Deep inside a robot's forearm, this shaft takes the flange's drive from the elbow to the wrist. Stations run along the shaft from the elbow axis, in mm.

1. Needle bearing, 15 bore, station 153 to 165, running straight on the shaft. The shaft floats here.
2. Spur gear, 15 bore, 168 to 180, on a 5 mm key.
3. Two ball bearings, 15 x 24 x 5, from 964.5 to 974.5. They fix the shaft lengthwise.
4. Spacer, shim, mitre gear and a second shim follow, up to 999.7; the gear is on a 5 mm key.
5. Gears and bearings are held by rings in grooves for a 15 mm shaft. The ring behind the bearings lies in the tube's 20 bore, so it is a spiral ring without lugs, 17.1 across; a circlip's lugs would reach 21.5.
6. Between the ends it turns inside a tube with a 20 bore, and it must end before 1,005.
7. Torque 9 N m at peak; speed 1,430 rpm.
8. 300 a year.

The needles run on the shaft itself, so it must be hard and ground. Bought shafting comes that way: it is sawn to 852 mm, two keyways are milled and four ring grooves ground. No turning or heat treatment is needed.

One diameter of 15 mm runs right through, so gears and bearings slide on from the ends. It leaves 2.5 mm to the tube all round. Over the free length of about 810 mm, a plain 15 mm bar starts to whirl near 2,800 rpm, well above 1,430.

In torsion the keyways are the weakest places. Counted there as a 12 mm bar, the shaft bears 16 x 9,000 / (π x 12³) = 27 MPa at 9 N m. The shaft twists by about one degree.

The mitre gear bends the shaft as well. Its teeth, 17 mm from the axis, press with 9,000 / 17 = 530 N, 28 mm ahead of the middle of the bearings. In the 14.3 mm groove behind these that makes up to 32 x 530 x 28 / (π x 14.3³) = 52 MPa, and about as much in the front keyway. Even trebled for the groove's sharp corners, to 156 MPa, hardened shafting bears it.

Two grooves hold the spur gear. At the front, one stands behind the bearings and one ahead of the mitre gear, so the whole stack is held between them. It isn't clamped: the rings are 1 mm thick and their grooves 1.1 mm wide, which leaves 0.1 mm of play in all, unless the shims are chosen to take it up. The rear end has no shoulder and is free to slide.

CAD program (CadQuery, mm):

```python
"""Inner shaft."""

import cadquery as cq

FOREARM = 1015
KEYS = {5: (5, 3, 2.3), 6: (6, 3.5, 2.8), 10: (8, 5, 3.3)}  # DIN 6885, width: height, depth in the shaft, in the hub
CIRCLIPS = {15: (1, 14.3, 1.1, 3.6, 2.2, 1.7, 3.3), 30: (1.5, 28.6, 1.6, 5, 3.5, 2, 4.2), 45: (1.75, 42.5, 1.85, 6.7, 4.7, 2.5, 5.6),  # DIN 471, shaft: thickness, groove, its width, lug, back, plier hole, gap
            24: (1.2, 25.2, 1.3, 4.4, 2.6, 2, 3.5), 55: (2, 58, 2.15, 6.8, 5, 2.5, 7.5), 75: (2.5, 78, 2.65, 7.8, 6.6, 3, 10)}  # DIN 472, bore

PLATE_X = 136
PLATE_T = 20
GEARBOX_X = PLATE_X + PLATE_T
WRIST_GEAR_W = 12
GEAR_PLANES = {4: 202, 5: 186, 6: 168}
INNER_D = 15
NEEDLE_L = 12
SMALL_HUB = 36
SMALL_TOE = 15.8


def circlip_slot(d, z):
    """Where the groove of a circlip that stands on z begins and ends."""
    t, _, width, *_ = CIRCLIPS[d]
    return z + (t - width) / 2, z + (t + width) / 2


def circlip_groove(d, z):
    """In a shaft of d along z."""
    (z0, z1), groove = circlip_slot(d, z), CIRCLIPS[d][1]
    return cq.Workplane("XY", origin=(0, 0, z0)).circle(d).circle(groove / 2).extrude(z1 - z0)


def keyway(d, width, z, length):
    """A closed keyway in a shaft of d along z, on its +x side."""
    return cq.Workplane("YZ", origin=(d / 2 - KEYS[width][1], 0, z)).slot2D(length, width, 90).extrude(d)


PLATE_FRONT = GEARBOX_X + 9
SHIM = 0.5  # nominal: each mitre gear's mesh is set by the choice of its shim


def beside(d, z0, z1):
    """Where the two rings stand that hold what lies from z0 to z1."""
    return [z0 - CIRCLIPS[d][0], z1]


MIDDLE_END = FOREARM - SMALL_HUB - SHIM
NOSE_SPACER = 4
NOSE_RING_X = MIDDLE_END - NOSE_SPACER
NOSE_BEARING_XS = (NOSE_RING_X - 10, NOSE_RING_X - 5)
INNER_SHAFT = dict(d=INNER_D, ends=(PLATE_FRONT - NEEDLE_L - 2, FOREARM - 12), key=5, keys=[(GEAR_PLANES[6] + 6, 10), (FOREARM - 27, 12)],
                   clips=beside(INNER_D, GEAR_PLANES[6], GEAR_PLANES[6] + WRIST_GEAR_W) + beside(INNER_D, NOSE_BEARING_XS[0], FOREARM - SMALL_TOE + SHIM))
SHAFT_EDGE = 0.3


def shaft(d, ends, key, keys, clips):
    part = (
        cq.Workplane("XY", origin=(0, 0, ends[0]))
        .circle(d / 2)
        .extrude(ends[1] - ends[0])
        .faces("<Z or >Z")
        .edges()
        .chamfer(SHAFT_EDGE)
    )
    for z, length in keys:
        part = part.cut(keyway(d, key, z, length))
    for z in clips:
        part = part.cut(circlip_groove(d, z))
    return part


result = shaft(**INNER_SHAFT)
```
